The plain version of a toy quadcopter has an empty camera opening in its nose, 8.9 mm wide and 5.7 high, split at mid-height between the upper and lower shells. Design the piece that fills it, looks like a dark lens and cannot be pushed in or pulled out by a child; 200,000 a year are needed. Taking the middle of the nose's outer face as zero, the wall is 0.92 mm thick and curves back by about 0.3 mm toward the sides of the opening, and two ribs inside, 4.7 mm either side of the centreline and ending 1 mm below mid-height, have their front faces 2.5 mm back. Each rib is 1.2 mm wide and 1.75 mm from front to back, and stands about 3.5 mm free of the lower shell's floor.

The opening is split at mid-height, so the piece can be laid in before the shells close and needs no fastening of its own. At each side a flange 0.7 mm thick stands 0.9 mm out behind the wall, and along the top and bottom a lip 0.8 mm thick stands 0.9 mm out in front of it. The flange cannot pass the opening forward, nor the lip backward; the piece floats by less than 0.3 mm between them. A pull of 20 N puts 10 × 0.9 / (5.4 × 0.7² / 6), or about 20 MPa, into the root of the flange at each side, half of what ABS yields at.

The wall takes a child's push, because the ribs could not. With a flange all round and no lip, a thumb's 20 N at mid-height acts 1 mm above the ribs' tops, so the piece tips on them until the flange's lower edge bears on the wall, some 2.3 mm further down. The ribs then carry 20 × (1 + 1/2.3) = 29 N, or about 14 N each, and 14 × 3.5 / (1.3 × 1.8² / 6) is about 70 MPa at their roots, where ABS yields at about 40. The lip shares the push between the wall above and below the opening. The wall stands free for 2.1 mm at most, so 10 × 2.1 / (8.6 × 0.92² / 6) is about 17 MPa, or 35 if all 20 N fall on one edge. The lip is drawn 0.1 mm clear of the wall and meets it within 0.2 mm; the back of the piece is 0.3 mm ahead of the ribs, so they stay out of it. With a flange 0.9 mm thick that gap would be 0.1 mm, and the ribs would be hit first. The lip's back follows the curve of the nose, so that a push to one side doesn't rock the piece onto a rib.

The plug is 8.8 mm wide at the flange and 5.6 mm high at the lip. Its sides narrow at 2° toward the face, its top and bottom at 2° toward the back, and the flange is no higher than the plug, so the mould needs no slides. Its face stands 0.9 mm proud of the nose. A shallow cone, 3.4 mm across and 0.3 deep, suggests the lens.

It is moulded in dark ABS, so it needs no paint. The back is hollowed to leave about 1 mm at the face, which avoids a thick lump that would sink.

CAD program (CadQuery, mm):

```python
"""Camera blank. Closes the nose in the version without a camera. The back of its flange is at z = back,
2.2 behind the nose's outer face; its own face is at z = depth, 0.9 ahead of it. BLANK_FACE_Y and BLANK_FLANGE_Y are measured from the
middle of the craft, where the nose's outer face is at -32.2."""

import cadquery as cq

WALL = 0.9
BLANK_W, BLANK_H, BLANK_FACE_Y, BLANK_FLANGE_Y, BLANK_FLANGE, LENS_D = 8.8, 5.6, -33.1, -30.7, 0.9, 3.4
FLANGE_T = 0.7  # thinner than the walls, so that the lip meets the nose before the back meets the ribs
LIP_T, LIP_H = 0.8, 7.6  # thickness at the middle; height at the back, which the taper brings to 7.4 at the lip
NOSE_R = 36  # the curve of the nose, which the back of the lip follows


def rounded(width, height, radius):
    return cq.Sketch().rect(width, height).vertices().fillet(radius)


depth = BLANK_FLANGE_Y + WALL - BLANK_FACE_Y
back = WALL - FLANGE_T

# the plug's top and bottom narrow at 2 degrees toward the back
plug = (
    cq.Workplane("XY")
    .rect(12, BLANK_H - 0.17)
    .workplane(offset=depth)
    .rect(12, BLANK_H + 0.06)
    .loft(ruled=True)
)
# for the nose's wall: behind the lip, above and below the plug
wall_room = (
    cq.Workplane("XZ", origin=(0, 0, depth - LIP_T - NOSE_R))
    .circle(NOSE_R)
    .extrude(6, both=True)
    .cut(plug)
)

# the flange, at the sides only and no higher than the plug
flange = (
    cq.Workplane("XY", origin=(0, 0, back))
    .placeSketch(rounded(BLANK_W + 2 * BLANK_FLANGE, BLANK_H - 0.2, 0.5))
    .extrude(FLANGE_T)
)
hollow = (
    cq.Workplane("XY")
    .placeSketch(rounded(BLANK_W - 2 * WALL, BLANK_H - 2 * WALL, 0.4))
    .extrude(depth - WALL - 0.2, taper=2)
)
lens = cq.Workplane(obj=cq.Solid.makeCone(LENS_D / 2 - 0.5, LENS_D / 2, 0.3, pnt=cq.Vector(0, 0, depth - 0.3)))

blank = (
    cq.Workplane("XY", origin=(0, 0, back))
    .placeSketch(rounded(BLANK_W, LIP_H, 0.6))
    .extrude(depth - back, taper=2)
    .faces(">Z")
    .edges()
    .chamfer(0.3)
    .cut(wall_room)
    .union(flange)
    .cut(hollow)
    .cut(lens)
)

result = blank
```
